A welding head hangs on the end of a horizontal arm and is tilted by hand between jobs, up to 90° each way from upright. Your piece is the fixed half of that joint.

Use the tilt axis as datum. The arm's tip behind is a flat face 20 mm wide and 80 mm high, centred on the axis, with M6 threads 27 mm above and below it. In front lies the head's flat plate. It turns on a 19.95 mm spigot, 10 mm long, and has two M8 threads on a 52 mm radius, 12° each side of its own upright. Screws with 16 mm washers enter them from the arm's side.

The joint must hold 18 N m without slipping, and stop positively at both ends. Head and tools weigh 9 kg. Spatter is present. We need 200 a year.

Friction holds the angle, so the piece is a flat 12 mm plate of 6061 with a 20 mm bore for the spigot. Two M8 screws at 8 kN and a friction of 0.15 hold 2 × 8,000 × 0.15 × 0.052 = 125 N m, about seven times the need.

Both screws run in one arc slot, 8.6 mm wide, centred on the top. It reaches nearly 102° each way: 90° of tilt plus the screw's own 12°, less the play in the slot. Each end of the slot then stops one screw, and no separate stops are needed.

The washers' inner edges run at 44 mm radius. The arm's corner reaches 41 mm, so they pass it.

The outline is a 66 mm radius, which leaves nearly 10 mm outside the slot. It is cut flat 42 mm below the axis, where there is no slot. The M6 heads are sunk in the front face so that the head's plate can turn over them. The plate is milled from both sides and anodised black.

The model, in CadQuery:

```python
"""Arm end. Both lock screws run in one arc slot, whose ends stop the tilt."""

import math
import cadquery as cq

CLEAR = {3: 3.4, 4: 4.5, 5: 5.5, 6: 6.6, 8: 9}
COUNTERBORE = {4: (8, 4.5), 5: (9.5, 5.5), 6: (11, 6.5), 8: (15, 8.5)}  # across, deep
ARM_T = 12
TIP_BOLTS = (-27, 27)
TILT_MOST = 90
ARM_END_R, ARM_END_LOW, SPIGOT = 66, 42, 20
LOCK_R, LOCK_ANGLE, LOCK_SLOT = 52, 12, 8.6


swing = math.radians(TILT_MOST + LOCK_ANGLE) - (LOCK_SLOT - 8) / 2 / LOCK_R
sin, cos = math.sin(swing), math.cos(swing)
half = LOCK_SLOT / 2
outer, inner = LOCK_R + half, LOCK_R - half
tip_x, tip_z = LOCK_R * sin + half * cos, LOCK_R * cos - half * sin
flat = math.sqrt(ARM_END_R**2 - ARM_END_LOW**2)  # half the width of the low edge

end = (
    cq.Workplane("XZ")
    .moveTo(-flat, -ARM_END_LOW)
    .threePointArc((0, ARM_END_R), (flat, -ARM_END_LOW))
    .close()
    .extrude(-ARM_T)
    # the lock slot
    .moveTo(-outer * sin, outer * cos)
    .threePointArc((0, outer), (outer * sin, outer * cos))
    .threePointArc((tip_x, tip_z), (inner * sin, inner * cos))
    .threePointArc((0, inner), (-inner * sin, inner * cos))
    .threePointArc((-tip_x, tip_z), (-outer * sin, outer * cos))
    .close()
    .cutBlind(-ARM_T)
    .pushPoints([(0, 0)])
    .hole(SPIGOT)
    .pushPoints([(0, z) for z in TIP_BOLTS])
    .cboreHole(CLEAR[6], *COUNTERBORE[6])
)

result = end
```
